In each half of our tandem excavator pump, nine bronze piston shoes slide round on a tilted swash plate of ductile iron. The iron is too soft for that, so please design the plate that goes between them. We need 2,400 a year.

All radii are from the plate's centre. The swash plate offers a flat seat with four lugs, 4 mm high, whose inner faces lie at 66 mm. A 64 mm hole runs through the seat, 3 mm off centre. The shoes have flat soles of 31 mm diameter, and their centres run between 48 and 49.9 mm. They pass at about 10 m/s in mineral oil. Each presses with up to 16.1 kN (15.5 kN / cos 16°), of which an oil film carries about 92%.

The shaft, 44.5 mm across its spline, passes through the middle. The swash plate tilts up to 16 degrees about an axis 13 mm in front of the sliding face.

The soles sweep from 48 − 15.5 = 32.5 mm to 49.9 + 15.5 = 65.4 mm, and all of that must be flat. A 64 mm bore and a 131.8 mm outside, with 0.4 mm chamfers, leave a flat from 32.4 to 65.5 mm. Larger chamfers would let the soles run over an edge.

The outside has 0.2 mm of play between the lugs. The piston load keeps the plate on its seat, so it needs no screws. At full tilt the bore still clears the shaft by at least 3 mm.

At 6 mm thick the plate stands 2 mm above the lugs, so the shoes, which pass within 0.6 mm of them in radius, cannot strike them. It also bridges the crescent, up to 3 mm wide, where the offset hole leaves it unsupported.

I chose bearing steel 100Cr6 because it hardens right through and gives bronze a hard, fine partner. The ring is turned, hardened and lapped. Both faces are alike, so it fits either way up.

The model, in FreeCAD:

```python
"""Shoe plate."""

import FreeCAD as App
import Part
from FreeCAD import Vector

SHOE_PLATE_R = 66
SHOE_PLATE_T = 6
SWASH_HOLE_R = 32


def tube(bore, outside, length):
    body = Part.makeCylinder(outside / 2, length)
    hole = Part.makeCylinder(bore / 2, length + 2, Vector(0, 0, -1))
    return body.cut(hole)


SHOE_PLATE_EDGE = 0.4

plate = tube(2 * SWASH_HOLE_R, 2 * SHOE_PLATE_R - 0.2, SHOE_PLATE_T)
rims = [e for e in plate.Edges if isinstance(e.Curve, Part.Circle)]
plate = plate.makeChamfer(SHOE_PLATE_EDGE, rims)

result = plate
Part.show(result)
```
